The wearer's shin leans forward into this part, which carries the load sideways to a strut on the inner side of the left leg.

Datum: x from the strut's flat face toward the limb, y forward from its centreline, z down from the knee axis.

- A 2 mm aluminium liner, bonded to the limb side, lies between this part and the 45 mm wide strut. The joint must hold the rating if the bond fails.
- M4 button-head screws at y = ±16.5, z = 100, 122, 152 and 188, with steel sleeves of 6 mm diameter, 2 mm long. An M3 screw passes at y = 0, z = 99.
- The strut's cover seats on the root, 6.5 mm off the strut's face, between z = 89 and 201. Its outer face lies 9.8 mm off the strut's face, and its outer edge is rounded 7 mm.
- Pad: about 100 mm wide, z = 28 to 158, centred at x = 59, y = 80.
- Belt tab: a 6.25 mm bush at x = 117, y = 62, z = 69.
- The knee needs 32 mm of radius clear.
- Load: 781 N forward on the pad. Sweat, cleaning agents. 300 a year.

781 N, 63.5 mm from the middle of the root's wall, bends it with 50 N m. The cover and the liner leave 4.5 mm for the wall. At the strut's front edge the shell is about 110 mm tall, so alone it sees 49 600 / (110 x 4.5² / 6) = 134 MPa. Without the bond the whole moment runs on to the front row of screws, where four counterbores of 8.2 mm leave 77 mm: 49 600 / (77 x 4.5² / 6) = 191 MPa. PPS-GF40 creeps little and resists cleaning agents, but its strength is about 190 MPa, so a shell of it alone would not hold without the bond.

The loose liner, still under the screws, takes about 0.31 of the moment by its stiffness (71 GPa x 2³ against 14 GPa x 4.5³). That would still leave PPS-GF40 132 MPa, and about twice as much at the edges of the holes.

The shell is therefore made of woven glass and epoxy, with a bending strength of at least 400 MPa along the wall, where half its fibres run. At 22 GPa it leaves the loose aluminium liner 0.22 of the moment and takes 149 MPa itself, or about 300 MPa at the holes, so the joint holds without the bond. At the rounded corner the load also pulls the plies apart, but only with 1.5 x 49 600 / (34 x 4.5 x 110) = 4.4 MPa, against some 20 MPa that they hold. Cured epoxy, too, creeps little and resists sweat and cleaning agents.

It is pressed between heated, matched halves from 18 plies of prepreg, 0.25 mm each, of which six end where the wall thins. The wall has no ribs, and thins from 4.5 to 3 mm beyond the first part of the shin's front, where the moment has fallen. The rim has 2 degrees of draft.

From the strut the wall runs forward, turns a rounded corner and crosses the shin in a shallow curve to a short wing for the belt tab. A scoop in the top of the root clears the knee.

The holes are drilled afterwards. Each M4 screw clamps through its steel sleeve, so the plastic cannot creep loose, and its head lies in a counterbore 2.5 mm deep, under the cover.

The part in build123d (millimetres):

```python
"""Left shin shell, of woven glass and epoxy. Half its fibres run along the course.

Here y runs backward and z up from the knee axis, and the strut's flat face lies at x = -3.2. The brief counts y forward, z down and x from that face.
"""

import bisect
import math
from build123d import *

CLEAR = {3: 3.4, 4: 4.5, 8: 9}
BAR_T = 6
BAR_PLAY = 0.4
STRUT_W = 45
COVER_FACE = -13
COVER_EDGE = 7
STRUT_HALF = STRUT_W / 2
LID = -(BAR_T + BAR_PLAY) / 2  # the strut's flat face
SCREW_Y = 16.5
SHIN_NOSE = -288
SLEEVE_D = 6
SLEEVE_L = 2
HEAD_ROOM_D = 8.2
SHIN_SHELL_SCREWS = [(y, z) for z in (-100, -122, -152, -188) for y in (-SCREW_Y, SCREW_Y)]
SHIN_ROOT_SCREW = (0, -99)
LINER_T, ROOT_WALL, SHELL_T, RIM_DRAFT = 2, 4.5, 3, 2  # the courses follow the liner's face
ROOT_T = LINER_T + ROOT_WALL
SHIN_WALL = [(135, ROOT_WALL), (170, SHELL_T)]
SHIN_START = (LID, STRUT_HALF, -90)
SHIN_CORNER_R, SHIN_FRONT = 30, (160, 26)
SHIN_COURSE = [69.5, (SHIN_CORNER_R, 77), SHIN_FRONT, (SHIN_CORNER_R, 28), 24]
SHIN_RIM = [(-18, -205, 0), (111, -176, 55), (133, -100, 80), (126, -44, 8), (-18, -44, 0)]
SHIN_SCOOP = [(30, -92, 0), (-40, -89, 28), (-68, -43, 0), (-68, -30, 0), (30, -30, 0)]  # y, z: room for the knee
SHIN_TAB_RIVET = 12
SHIN_TAB_Z = -69
SWIVEL_HOLE = 6.4


def outline(corners):
    """A flat face through corners (u, v, radius)."""
    points, runs = [Vector(c[0], c[1]) for c in corners], []
    for k, (point, corner) in enumerate(zip(points, corners)):
        back, on = (points[k - 1] - point).normalized(), (points[(k + 1) % len(points)] - point).normalized()
        if corner[2]:
            half = math.acos(back.dot(on)) / 2
            reach = corner[2] / math.tan(half)
            runs.append([point + back * reach, point + (back + on).normalized() * corner[2] * (1 / math.sin(half) - 1), point + on * reach])
        else:
            runs.append([point])
    edges = []
    for run, following in zip(runs, runs[1:] + runs[:1]):
        if len(run) == 3:
            edges.append(Edge.make_three_point_arc(*run))
        if (following[0] - run[-1]).length > 1e-6:
            edges.append(Edge.make_line(run[-1], following[0]))
    return face_up(edges)


def face_up(edges):
    face = Face(Wire(edges))
    return face if face.normal_at().Z > 0 else -face


def span(u0, u1, v0, v1, radius=0):
    return outline([(u0, v0, radius), (u1, v0, radius), (u1, v1, radius), (u0, v1, radius)])


def turned(u, v, angle):
    c, s = math.cos(math.radians(angle)), math.sin(math.radians(angle))
    return (u * c - v * s, u * s + v * c)


def run_of(course):
    return sum(step[0] * math.radians(abs(step[1])) if isinstance(step, tuple) else step for step in course)


def station(course, run, left=0, start=(0, 0, 0)):
    """The point and heading so far along a course and so far to its left."""
    u, v, heading = start
    for k, step in enumerate(course):
        part = run if k == len(course) - 1 else min(run, run_of([step]))
        if isinstance(step, tuple):
            radius = math.copysign(step[0], step[1])
            du, dv = turned(radius * math.sin(part / radius), radius * (1 - math.cos(part / radius)), heading)
            heading += math.degrees(part / radius)
        else:
            du, dv = turned(part, 0, heading)
        u, v, run = u + du, v + dv, run - part
    du, dv = turned(0, left, heading)
    return u + du, v + dv, heading


def parallel(course, left, start, marks=()):
    """The edges that run beside a course, left(run) to its left. marks: runs at which that distance has a kink."""
    ends = [run_of(course[:k]) for k in range(len(course) + 1)]
    runs, edges = sorted({*ends, *marks}), []
    for a, b in zip(runs, runs[1:]):
        first, middle, last = (station(course, run, left(run), start)[:2] for run in (a, (a + b) / 2, b))
        curved = isinstance(course[bisect.bisect(ends, (a + b) / 2) - 1], tuple)
        edges.append(Edge.make_three_point_arc(first, middle, last) if curved else Edge.make_line(first, last))
    return edges


def between(one, other):
    return face_up([*one, *other, Edge.make_line(one[0] @ 0, other[0] @ 0), Edge.make_line(one[-1] @ 1, other[-1] @ 1)])


def on_shell(course, start, run, left, z):
    """A place on a shell: x along its course, z to the course's left."""
    x, y, heading = station(course, run, left, start)
    return Plane((x, y, z), (*turned(1, 0, heading), 0), (*turned(0, 1, heading), 0)).location


def side(x):
    return Plane.YZ.offset(x)


def on_side(x, spots, way):
    """Places at spots (y, z) of a face that looks along way * x."""
    return [Plane((x, y, z), (0, 0, 1), (way, 0, 0)).location for y, z in spots]


SHIN_CROWN = station(SHIN_COURSE, run_of(SHIN_COURSE[:2]) + run_of([SHIN_FRONT]) / 2, 0, SHIN_START)[:2]
SHIN_WING = on_shell(SHIN_COURSE, SHIN_START, run_of(SHIN_COURSE[:-1]), 0, SHIN_TAB_Z)
SHIN_RIVET = SHIN_WING * Pos(SHIN_TAB_RIVET, 0)


def tapering(course, start, way, rows):
    """Edges beyond the liner of a course, at distances that pass evenly through rows (run, distance). way: +1 to its left."""
    def distance(run):
        return way * (LINER_T + rows[0][1] + sum((t1 - t0) * min(max((run - a) / (b - a), 0), 1) for (a, t0), (b, t1) in zip(rows, rows[1:])))

    return parallel(course, distance, start, [run for run, _ in rows])


def shell_plan(inner_face, rows):
    """A solid wall. The root's free edge is rounded in line with the cover."""
    way = inner_face[-1]
    x, y = COVER_FACE + COVER_EDGE, way * (COVER_EDGE - STRUT_HALF)
    with BuildSketch() as plan:
        add(between(tapering(*inner_face, [(0, 0)]), tapering(*inner_face, rows)))
        with BuildSketch(mode=Mode.SUBTRACT):
            add(span(COVER_FACE, x, y, -way * STRUT_W))
            with Locations((x, y)):
                Circle(COVER_EDGE, mode=Mode.SUBTRACT)
    return plan.sketch


SHIN_FACE = (SHIN_COURSE, SHIN_START, -1)


def drilled(moulding, screws, cover_screw, rivets):
    with BuildPart() as shell:
        add(moulding)
        with Locations(*on_side(LID - ROOT_T, screws, -1)):
            CounterBoreHole(SLEEVE_D / 2, HEAD_ROOM_D / 2, ROOT_WALL - SLEEVE_L, ROOT_T)
        with Locations(*on_side(LID - ROOT_T, [cover_screw], -1)):
            Hole(CLEAR[3] / 2, ROOT_T)
        with Locations(*rivets):
            Hole(SWIVEL_HOLE / 2, ROOT_WALL)
    return shell.part


SHIN_SHELL_HOLES = (SHIN_SHELL_SCREWS, SHIN_ROOT_SCREW, [SHIN_RIVET * Pos(0, 0, -LINER_T - SHELL_T) * Rot(180, 0, 0)])


def shin_bounds():
    front = ROOT_T - SHIN_CROWN[1]
    with BuildPart() as bounds:
        with BuildSketch(Plane.XZ.offset(front)):
            add(outline(SHIN_RIM))
        extrude(amount=-front - STRUT_HALF - 1, taper=RIM_DRAFT)
        with BuildSketch(side(0)):
            add(outline(SHIN_SCOOP))
        extrude(amount=SHIN_CORNER_R, both=True, mode=Mode.SUBTRACT)
    return bounds.part


def shin_moulding():
    bounds = shin_bounds()
    with BuildPart() as shell:
        with BuildSketch():
            add(shell_plan(SHIN_FACE, SHIN_WALL))
        extrude(amount=SHIN_NOSE)
        add(bounds, mode=Mode.INTERSECT)
    return shell.part


result = drilled(shin_moulding(), *SHIN_SHELL_HOLES)
```
